Please design the lid of a pool cleaner's sealed power pod. It also carries the pump shaft and the drive. Heights are from the joint with the pod's shell, plus is up.

- Shell: bore 110.9 mm; O-ring seat 114.5 mm, 3.3 mm deep, for cord 2.5. Six 2.9 mm screws on radius 63.5, from 30° every 60°.
- Shaft, central: bearings 6 × 13 × 5 from 0.5 and 10.5; two lip seals 8 × 14 × 4 from 16.5 upward; gear wheel, 44.4 mm across, from −8 to −2.
- Motor plate: hangs at −11.5 on 2.9 mm screws at (11, ±26) and (42, ±19). Two 6.3 mm sockets on it, 2 mm deep, take the ends of the lid's bosses at x = 11 and set the gears' centre distance.
- Battery, 19 mm thick, at x = −33.5, top at −6.4 under a 3 mm foam pad: keep it from moving.
- Dome above: four 8 mm pegs on the x and y axes at radius 86, ends at 2.5, screwed from below with 3.5 mm screws. They carry the 0.7 kg pod.

Water flows inward over the top to a 54 mm throat at height 25. Pressure is 15 kPa. One per cleaner, 50,000 a year.

Stiffness decides the shape. A plain 2.5 mm plate of 55 mm radius in PC-ABS would dish about 2.5 mm under 15 kPa (0.061 × 0.015 × 55.25⁴ / 3,470) and tilt the motor that hangs from it. Eight radial ribs, up to 9.5 mm high, stiffen it and also lead the water to the throat.

Bearings and seals share one central tower, so their seats stay in line. The bearing seats are 12.94 mm, a light press fit, with a shoulder between them; the two core pins of the mould meet there. Above them is a 14 mm seat for both seals.

A 110.5 mm spigot backs the O-ring. Four bosses reach down to the motor plate, two ribs press on the battery's pad, and three more keep its top from swaying. Four arms end in sockets that take the dome's pegs sideways, leaving the screws only the pull. The pegs have about 0.4 mm of play in the sockets, so the screws need more in their holes: 4.2 mm holes give them 0.7 mm. In 3.8 mm holes they would have only 0.3 mm, and a sideways knock would reach them first.

The model, in CadQuery:

```python
"""Pod cover. Heights are above the pool's floor; the joint with the shell, the brief's zero, lies at z = 94."""

import math
import cadquery as cq

WALL = 2.5
DRAFT = 1
RIB_DRAFT = 0.6
SCREW_HOLE = 3.2
PILOT = 2.3
BOSS_D = 6.4
QUARTERS = (0, 90, 180, 270)
HANGER_R = 86
HANGER_D = 8
BUSH_R = 35.2
POD_TOP = 94
COVER_TOP = POD_TOP + WALL
POD_MOUTH_R = 59.8
SPIGOT_R = 55.25
SPIGOT_LOW = 88.2
POD_BOSS_R = 63.5
POD_SCREWS = range(30, 360, 60)
PACK_X = -33.5
PACK_T = 19
PACK_H = 68
PACK_LOW = 19.6
PAD_T, PAD_SQUEEZE = 3, 0.9
MOTOR_Z = 79.5
PLATE_T, PLATE_SCREWS = 3, ((11, 26), (11, -26), (42, 19), (42, -19))
BEARING_D = 13
BEARING_W = 5
BEARING_SEAT = BEARING_D - 0.06
LOW_BEARING, TOP_BEARING = 94.5, 104.5
SEAL_D, SEAL_W, SEAL_Z, SEALS = 14, 4, 110.5, 2
SEAL_TOP = SEAL_Z + SEALS * SEAL_W + 0.8
COVER_RIBS, COVER_RIB_TOP = 8, 106


def tan(angle):
    return math.tan(math.radians(angle))


def about_z(body, angle):
    return body.rotate((0, 0, 0), (0, 0, 1), angle)


def section(*points):
    """An outline in radius and height."""
    return cq.Workplane("XZ").polyline(points).close()


def oblong(x0, x1, y0, y1, z0, z1, draft=DRAFT):
    """A block with its full size at height z0, drawn to z1 and narrowing by the draft."""
    return (
        cq.Workplane("XY", origin=((x0 + x1) / 2, (y0 + y1) / 2, z0))
        .rect(x1 - x0, y1 - y0)
        .extrude(z1 - z0, taper=draft)
    )


def round_ended(x0, x1, r, z0, z1):
    """A block along x with a round outer end about x1, narrowing from z0 to z1 by the draft."""
    return (
        cq.Workplane("XY", origin=(0, 0, z0))
        .moveTo(x0, -r)
        .lineTo(x1, -r)
        .threePointArc((x1 + r, 0), (x1, r))
        .lineTo(x0, r)
        .close()
        .extrude(z1 - z0, taper=DRAFT)
    )


def peg(d, z0, z1, draft=RIB_DRAFT):
    """A round boss or hole, d across at z0 and narrowing toward z1."""
    base, up = cq.Vector(0, 0, z0), cq.Vector(0, 0, 1 if z1 > z0 else -1)
    height = abs(z1 - z0)
    if draft:
        return cq.Solid.makeCone(d / 2, d / 2 - height * tan(draft), height, base, up)
    return cq.Solid.makeCylinder(d / 2, height, base, up)


def hole(d, z0, z1):
    return peg(d, z0, z1, 0)


def pilot(mouth, end, d=PILOT):
    """The cored hole for a thread-forming screw, d across at half its depth."""
    return peg(d + abs(end - mouth) * tan(RIB_DRAFT), mouth, end)


def hanger_arm():
    """One of four arms that hang the pod in the dome; its socket takes the dome's boss."""
    return (
        round_ended(50, HANGER_R, 6, POD_TOP, COVER_TOP + 6.5)
        .cut(oblong(45, HANGER_R - 6.2, -4.2, 4.2, COVER_TOP + 7, COVER_TOP))
        .cut(section((49, COVER_TOP), (62, COVER_TOP + 6.6), (49, COVER_TOP + 6.6)).extrude(7, both=True))
        .cut(peg(HANGER_D + 0.5, COVER_TOP + 7, COVER_TOP).translate(cq.Vector(HANGER_R, 0, 0)))
        .cut(hole(4.2, POD_TOP, COVER_TOP).translate(cq.Vector(HANGER_R, 0, 0)))  # more play than the boss has, so that the socket takes a sideways knock, not the screw
    )


def cover_rib():
    """Stiffens the cover against the water's pressure, and leads the inflow to the throat."""
    return oblong(
        SEAL_D / 2 + 1, POD_MOUTH_R - 1.5, -0.8, 0.8, COVER_TOP - 0.5, COVER_RIB_TOP, RIB_DRAFT
    ).cut(
        section((BUSH_R, COVER_RIB_TOP), (POD_MOUTH_R, COVER_TOP + 2), (POD_MOUTH_R, COVER_RIB_TOP)).extrude(2, both=True)
    )


def make_pod_cover():
    tower, seal, seat, shoulder = SEAL_D / 2 + 2.3, SEAL_D / 2, BEARING_SEAT / 2, BEARING_D / 2 - 0.8
    # plate, spigot for the O-ring, and the tower with the seats of both bearings 686 and both lip seals 8 x 14 x 4
    cover = section(
        (seat + 0.5, POD_TOP),
        (SPIGOT_R - 2.1, POD_TOP),
        (SPIGOT_R - 1.95, SPIGOT_LOW),
        (SPIGOT_R - 0.6, SPIGOT_LOW),
        (SPIGOT_R - 0.03, SPIGOT_LOW + 1.5),
        (SPIGOT_R + 0.02, POD_TOP),
        (POD_MOUTH_R, POD_TOP),
        (POD_MOUTH_R - 0.2, COVER_TOP),
        (tower + 0.15, COVER_TOP),
        (tower - 0.1, SEAL_TOP),
        (seal + 0.4, SEAL_TOP),
        (seal + 0.02, SEAL_TOP - 0.8),
        (seal - 0.06, SEAL_Z),
        (seat + 0.2, SEAL_Z),
        (seat, SEAL_Z - 0.6),
        (seat, TOP_BEARING),
        (shoulder, TOP_BEARING),
        (shoulder + 0.05, LOW_BEARING + BEARING_W),
        (seat, LOW_BEARING + BEARING_W),
        (seat, LOW_BEARING),
    ).revolve(360, (0, 0, 0), (0, 1, 0))

    rib = cover_rib()
    for i in range(COVER_RIBS):
        cover = cover.union(about_z(rib, (i + 0.5) * 360 / COVER_RIBS))
    arm = hanger_arm()
    for angle in QUARTERS:
        cover = cover.union(about_z(arm, angle))

    boss = round_ended(POD_BOSS_R - 6, POD_BOSS_R, 4, POD_TOP, COVER_TOP)
    screw_hole = cq.Workplane(obj=hole(SCREW_HOLE, POD_TOP, COVER_TOP)).translate((POD_BOSS_R, 0, 0))
    for angle in POD_SCREWS:
        cover = cover.union(about_z(boss, angle)).cut(about_z(screw_hole, angle))

    for x, y in PLATE_SCREWS:
        place = cq.Vector(x, y, 0)
        cover = cover.union(cq.Workplane(obj=peg(BOSS_D, POD_TOP, MOTOR_Z + PLATE_T).translate(place)))
        cover = cover.cut(pilot(MOTOR_Z + PLATE_T, POD_TOP).translate(place))

    for x in (PACK_X - 4, PACK_X + 4):  # these bear on the pack's upper pad
        cover = cover.union(oblong(x - 0.8, x + 0.8, -30, 30, POD_TOP, PACK_LOW + PACK_H + PAD_T - PAD_SQUEEZE))
    front, back = PACK_X + PACK_T / 2 + 0.2, PACK_X - PACK_T / 2 - 0.2  # and these keep its top from swaying
    for sides in ((front, front + 1.7, 16, 30), (front, front + 1.7, -30, -16), (back - 1.7, back, -18, 18)):
        cover = cover.union(oblong(*sides, POD_TOP, PACK_LOW + PACK_H - 5, 1.5))
    return cover


result = make_pod_cover()
```
